The lower housing of a child's indoor robot arm holds four LR20 cells (up to 34.2 x 61.5 mm) in two rows at y ±17.4 mm, with a sprung contact 18 mm wide and 35 mm high at each row end, and a gearbox 42 mm wide standing 9.5 mm up, its 6 mm pivot pointing 5 mm down on the turning axis and its M2.5 nuts at x ±7, 23.5 mm up, in both sides (datum: that axis at table height, x forward). A lid closes it 37.3 mm up, with screws at x -66, y ±43 and two 2 mm hooks through the rear wall at y ±4, 31.5 to 34 mm up; a ring of 43.7 mm inner radius is screwed on from below by three screws at radius 41.2, at 0 and ±115 degrees from x, and a turntable lug at radius 39, hanging to 34.8 mm, must stop past ±135 degrees. The loaded 1.2 kg arm, its centre of gravity up to 52 mm sideways, may not tip, within 260 x 180 mm; 50,000 a year.

Cells, gearbox and feet share one ABS moulding, so there is no joint between counterweight and feet to work loose. The bay is 133 mm long at its floor: two longest cells take 123 and leave about 5 mm for the contact at each end. Ribs cradle the cells, guides take the contacts from above, and a rib behind each contact ends its travel.

Two feet reach 80 mm from the axis, because the centre of gravity moves 52 mm sideways. At the front it stands on a ring 70 mm across under the round floor. The tray measures 228 x 160 mm.

The gearbox drops between two lugs. Their screw holes are open at the top, so the mould forms them without slides; only the hook slots in the rear wall need one. Two upright ribs stop the turntable's lug. The bay's walls are about 2 mm thick at the rim. The lid's screws go into hollow columns outside the bay, clear of the cells.

The model, in CadQuery:

```python
"""Base tray."""

from math import cos, radians, sin, tan
import cadquery as cq

DRAFT, RIB_DRAFT = 1, 0.6
PLAY = 0.2  # above the lid's hooks, in their slots
LEAD_IN = 0.3
TAP_PILOT = 1.85
TAP_CLEAR = 2.6
BOLT_CLEAR = 2.7
BOX_FLAT = 21
BOX_T = 28
PIVOT_D = 6
PIVOT_OUT = 5
NUT_X = 7
NUT_Z = BOX_T / 2


def polar(r, angle, centre=(0, 0)):
    return centre[0] + r * cos(radians(angle)), centre[1] + r * sin(radians(angle))


BASE_R, BASE_REAR, BASE_HALF, TRAY_H, TRAY_WALL, TRAY_FRONT = 48, -180, 38, 37.3, 2, -27
BAY_FRONT = -44
FLOOR_Z = 9.5  # the round floor that carries the base gearbox
BASE_FACE = FLOOR_Z + BOX_T
FOOT_Y, FOOT_W, FOOT_TIP_H = 80, 18, 4.5
COLUMN, COLUMN_D = (-66, 43), 11
CELL_D, CELL_L, CELL_Y, CELL_Z = 34, 61, 17.4, 19.2  # IEC LR20
BAY_X = (BASE_REAR + TRAY_WALL + BAY_FRONT) / 2
CRADLES = [BAY_X + d for d in (-46, -15, 15, 46)]
CONTACT_W = 18
BACKSTOP, BACKSTOP_TOP = 2.8, 16.5  # a rib behind each tongue ends its travel before it yields
BAY_HALF = (BAY_FRONT - BASE_REAR - TRAY_WALL) / 2 - (TRAY_H - TRAY_WALL) * tan(radians(DRAFT))  # at the floor
BAND_IN = 43.7
BAND_SCREWS = [polar(41.2, a) for a in (0, 115, -115)]
BAND_GATE = (0, BAND_IN + 0.6)
HOOK_Y = 4
HOOK_W = 2
HOOK_Z = (31.5, 34)
FLOOR_UNDER = FLOOR_Z - TRAY_WALL


def both(point):
    """A point and its mirror image across the x axis."""
    return [(point[0], point[1]), (point[0], -point[1])]


def prism(points, z0, z1, angle=DRAFT, plane="XY"):
    """The profile at z0 drawn out to z1; it narrows on the way by the draft angle."""
    return cq.Workplane(plane).workplane(offset=z0).polyline(points).close().extrude(z1 - z0, taper=angle)


def block(x0, x1, y0, y1, z0, z1, angle=DRAFT):
    return prism([(x0, y0), (x1, y0), (x1, y1), (x0, y1)], z0, z1, angle)


def rounds(d, z0, z1, *centres, angle=DRAFT, plane="XY"):
    return (
        cq.Workplane(plane)
        .workplane(offset=z0)
        .pushPoints(centres or [(0, 0)])
        .circle(d / 2)
        .extrude(z1 - z0, taper=angle)
    )


def spun(*corners):
    """Corners (r, z) revolved about z."""
    return cq.Workplane("XZ").polyline(corners).close().revolve(360, (0, 0, 0), (0, 1, 0))


def core_pin(d, z0, z1, lead):
    """The pin of a cored hole from z0 down to z1, with a lead-in at z0."""
    off = (z0 - z1) / 2 * tan(radians(RIB_DRAFT))
    return spun((0, z0), (d / 2 + off + lead, z0), (d / 2 + off, z0 - lead), (d / 2 - off, z1), (0, z1))


def tray_outline(inset, front, corner):
    x, y = BASE_REAR + inset, BASE_HALF - inset
    return (
        cq.Sketch()
        .polygon([(x, -y), (front, -y), (front, y), (x, y), (x, -y)])
        .vertices("<X")
        .fillet(9 - inset)
        .reset()
        .vertices(">X")
        .fillet(corner)
        .reset()
    )


def column(d, root, side, z0, z1):
    """A round column, joined to the wall at root."""
    x, y = COLUMN
    return (
        cq.Workplane(origin=(0, 0, z0))
        .moveTo(x - d / 2, side * root)
        .lineTo(x - d / 2, side * y)
        .threePointArc((x, side * (y + d / 2)), (x + d / 2, side * y))
        .lineTo(x + d / 2, side * root)
        .close()
        .extrude(z1 - z0, taper=RIB_DRAFT)
    )


def foot_slope(below=0, reach=FOOT_Y + 1):
    """What lies above a foot's sloping top."""
    fall = (FLOOR_UNDER - FOOT_TIP_H) * (reach - BASE_R - 1) / (FOOT_Y - BASE_R - 1)
    corners = [(BASE_R + 1, FLOOR_UNDER - below), (reach, FLOOR_UNDER - fall - below), (reach, 12), (BASE_R + 0.8, 12)]
    return prism(corners, -10, 10, 0, "YZ")


def make_foot():
    """The foot on the +y side, hollow below and grooved on top."""
    w = FOOT_W / 2
    profile = (
        cq.Sketch()
        .polygon([(-w, 33), (w, 33), (w, BASE_R), (7.5, FOOT_Y), (-7.5, FOOT_Y), (-w, BASE_R), (-w, 33)])
        .vertices(">Y")
        .fillet(1.5)
        .reset()
    )
    foot = cq.Workplane(origin=(0, 0, FLOOR_UNDER)).placeSketch(profile).extrude(-FLOOR_UNDER, taper=DRAFT)
    hollow = prism(
        [(-7.2, 35.2), (7.2, 35.2), (7.2, BASE_R), (5.8, FOOT_Y - 1.8), (-5.8, FOOT_Y - 1.8), (-7.2, BASE_R)],
        0,
        FLOOR_UNDER - 2,
    )
    foot = foot.cut(hollow.cut(foot_slope(3))).cut(foot_slope())
    for x in (2.75, -2.75):
        lane = block(x - 0.75, x + 0.75, -FOOT_Y - 2, FOOT_Y + 2, 9, 0, 2)
        foot = foot.cut(lane.intersect(foot_slope(1.4)))
        # the grooves run on over the feet's tips
        foot = foot.cut(block(x - 0.7, x + 0.7, FOOT_Y - 0.8, FOOT_Y + 1, 0, FOOT_TIP_H + 1, RIB_DRAFT))
    return foot


def make_seat():
    """The guides and the backstop of one contact."""
    edge = CONTACT_W / 2
    seat = block(-1, BACKSTOP, -0.7, 0.7, TRAY_WALL, BACKSTOP_TOP, RIB_DRAFT)
    for side in (1, -1):
        seat = seat.union(
            block(-1, 2.9, side * edge, side * (edge + 1.9), TRAY_WALL, 24, RIB_DRAFT)
        ).union(
            block(1.1, 2.9, side * (edge - 1.4), side * (edge + 1.9), TRAY_WALL, 24, RIB_DRAFT)
        )
    return seat


def cell_sign():
    """A cell's outline along x, with its two poles."""
    z0, z1 = TRAY_WALL, TRAY_WALL - 0.3
    return (
        prism([(-12, 6), (11, 6), (11, 2), (13, 2), (13, -2), (11, -2), (11, -6), (-12, -6)], z0, z1, 0)
        .cut(block(4, 9, -0.6, 0.6, z0, z1, 0))
        .cut(block(5.9, 7.1, -2.5, 2.5, z0, z1, 0))
        .cut(block(-9, -4, -0.6, 0.6, z0, z1, 0))
    )


def make_base_tray():
    nut_z, lug = BASE_FACE - NUT_Z, BOX_FLAT - 0.05
    tray = (
        cq.Workplane(origin=(0, 0, TRAY_H))
        .placeSketch(tray_outline(0, -20, 5))
        .extrude(-TRAY_H, taper=DRAFT)
        .faces("<Z")
        .edges()
        .fillet(1.5)
    )
    # side view of what lies ahead of the battery box's two cheeks
    front = [(TRAY_FRONT - 0.3, -1), (TRAY_FRONT, FLOOR_UNDER), (TRAY_FRONT - 1.2, TRAY_H + 1), (90, TRAY_H + 1), (90, -1)]
    tray = tray.cut(prism(front, -50, 50, 0, "XZ"))

    # the columns that take the lid's screws
    for side in (1, -1):
        tray = tray.union(column(COLUMN_D, BASE_HALF - 1.5, side, TRAY_H, 0))
        tray = tray.cut(column(COLUMN_D - 3.2, BASE_HALF - 0.4, side, 0, TRAY_H - 2))
    tray = tray.union(rounds(4.6, TRAY_H - 2, TRAY_H - 7, *both(COLUMN)))
    for x, y in both(COLUMN):
        tray = tray.cut(core_pin(TAP_PILOT, TRAY_H, TRAY_H - 7, LEAD_IN).translate((x, y, 0)))

    # cell bay, with cradles and the contacts' guides
    tray = tray.cut(
        cq.Workplane(origin=(0, 0, TRAY_H))
        .placeSketch(tray_outline(TRAY_WALL, BAY_FRONT, 1))
        .extrude(TRAY_WALL - TRAY_H, taper=DRAFT)
    )
    cells = rounds(CELL_D + 0.2, BASE_REAR, 0, (CELL_Y, CELL_Z), (-CELL_Y, CELL_Z), angle=0, plane="YZ")
    for x in CRADLES:
        tray = tray.union(block(x - 0.7, x + 0.7, -36, 36, 1, 12, RIB_DRAFT).cut(cells))
    seat, sign = make_seat(), cell_sign()
    for a in (0, 180):
        for y in (CELL_Y, -CELL_Y):
            tray = tray.union(
                seat.translate((-BAY_HALF, y, 0)).rotate((0, 0, 0), (0, 0, 1), a).translate((BAY_X, 0, 0))
            )
        for x in (-CELL_L / 2, CELL_L / 2):  # which way each cell lies
            tray = tray.cut(
                sign.translate((x, CELL_Y, 0)).rotate((0, 0, 0), (0, 0, 1), a).translate((BAY_X, 0, 0))
            )
    # through the tray's rear wall, for the toes of the lid's hooks
    for y in (HOOK_Y, -HOOK_Y):
        half = HOOK_W / 2 + 0.3
        tray = tray.cut(
            block(BASE_REAR - 1, BASE_REAR + TRAY_WALL + 0.15, y - half, y + half, HOOK_Z[0] - 0.4, HOOK_Z[1] + PLAY, 0)
        )

    # round floor, on a ring and two feet
    tray = tray.cut(block(BAY_FRONT + 1.7, 0, TRAY_WALL - BASE_HALF, BASE_HALF - TRAY_WALL, TRAY_H, FLOOR_Z))
    tray = tray.cut(block(BAY_FRONT + 1.4, 0, -35.2, 35.2, 0, FLOOR_UNDER))
    tray = tray.union(
        rounds(2 * BASE_R, FLOOR_UNDER, FLOOR_Z, angle=0).intersect(
            block(TRAY_FRONT - 0.1, 60, -60, 60, FLOOR_UNDER - 1, FLOOR_Z + 1, 0)
        )
    )
    off = FLOOR_UNDER * tan(radians(DRAFT))
    tray = tray.union(spun((33.3, FLOOR_UNDER), (35, FLOOR_UNDER), (35 - off, 0), (33.3 + off, 0)))
    foot = make_foot()
    tray = tray.union(foot).union(foot.rotate((0, 0, 0), (0, 0, 1), 180))
    for y in (-20, 20):
        tray = tray.union(block(BAY_FRONT + 1, 27.3, y - 0.75, y + 0.75, FLOOR_UNDER, 0, RIB_DRAFT))

    # seat of the base gearbox: a hub for its idle pivot, and two lugs for its screws
    tray = tray.union(rounds(9.6, FLOOR_UNDER, FLOOR_Z - PIVOT_OUT - 0.1))
    tray = tray.cut(core_pin(PIVOT_D + 0.1, FLOOR_Z, FLOOR_Z - PIVOT_OUT - 0.1, LEAD_IN))
    buttress = prism([(-32, FLOOR_Z), (32, FLOOR_Z), (23, nut_z), (-23, nut_z)], -2, 2, 0, "YZ")
    for side in (1, -1):
        tray = tray.union(block(-11.5, 11.5, side * lug, side * (lug + 2.2), FLOOR_Z, nut_z + 3, RIB_DRAFT))
        tray = tray.union(
            block(-0.8, 0.8, side * (lug + 1), side * 32, FLOOR_Z, nut_z, RIB_DRAFT).intersect(buttress)
        )
        # stops the turntable
        tray = tray.union(block(BAY_FRONT + 1.2, -29.8, side * 23.4, side * 25.4, FLOOR_Z, TRAY_H, RIB_DRAFT))
    tray = tray.union(
        cq.Workplane(origin=(0, 0, FLOOR_Z))
        .circle(BAND_IN - 0.1)
        .circle(BAND_IN - 1.4)
        .extrude(1.2)
        .intersect(block(12, 34, -50, 50, FLOOR_Z - 1, FLOOR_Z + 3, 0))
    )
    r = BOLT_CLEAR / 2 + 0.05
    for x in (NUT_X, -NUT_X):
        tray = tray.cut(rounds(2 * r, -24, 24, (x, nut_z), angle=0, plane="XZ"))
        slot = [(x - r, nut_z), (x + r, nut_z), (x + r + 0.2, nut_z + 4), (x - r - 0.2, nut_z + 4)]
        tray = tray.cut(prism(slot, -24, 24, 0, "XZ"))
    tray = tray.cut(rounds(TAP_CLEAR, FLOOR_UNDER, FLOOR_Z, *BAND_SCREWS, angle=0))
    tray = tray.cut(rounds(3.4, FLOOR_Z, FLOOR_Z - 0.6, BAND_GATE, angle=0))  # clears the band's gate
    # for the motor's lead
    lead = [(-3, 30), (3, 30), (3.5, TRAY_H + 1), (-3.5, TRAY_H + 1)]
    return tray.cut(prism(lead, BAY_FRONT - 1, BAY_FRONT + 3, 0, "YZ"))


result = make_base_tray()
```
